An elevon on a foam model wing needs a hinge along its lower edge.

Wing and elevon face each other across a straight gap, 3 mm wide and 411 mm long. Measured from the middle of the gap, each side has a flat recess for the hinge that reaches 12.1 mm; both are 401 mm long and about 1 mm deep. The elevon swings 28 degrees up and 15 degrees down, many times in every flight, outdoors and in damp grass.

The drive can bring 0.35 N m to the hinge, and the air takes 0.17 N m of that. The control rod pulls with up to 20 N across the gap. Each aircraft has two elevons, so we need 4000 hinges a year.

A continuous flexible strip suits this best: it holds the elevon along its whole length and has no pins to wear or clog. Polyester film stands repeated bending and damp.

Thickness is the real choice. At 28 degrees the 3 mm of free film bends to a radius of 3 / 0.489 = 6.1 mm. Film of 0.125 mm is then strained by 0.0625 / 6.1 = 1%, and 400 mm of it resists with about 0.04 N m. At double the thickness the strain would be 2% and the torque eight times as much, 0.34 N m, twice what the air takes.

The strip is 400 x 24 mm. It has 10.5 mm to glue on each side, or 4200 mm², so 20 N is a trifle. Corners have a 1 mm radius so that they don't start to peel. A steel-rule die cuts it in one stroke.

CAD program (CadQuery, mm):

```python
"""Hinge web."""

import cadquery as cq

WEB_L = 400
WEB_W = 24
WEB_T = 0.125
WEB_R = 1

result = (
    cq.Workplane("XY")
    .box(WEB_L, WEB_W, WEB_T)
    .edges("|Z")
    .fillet(WEB_R)
)
```
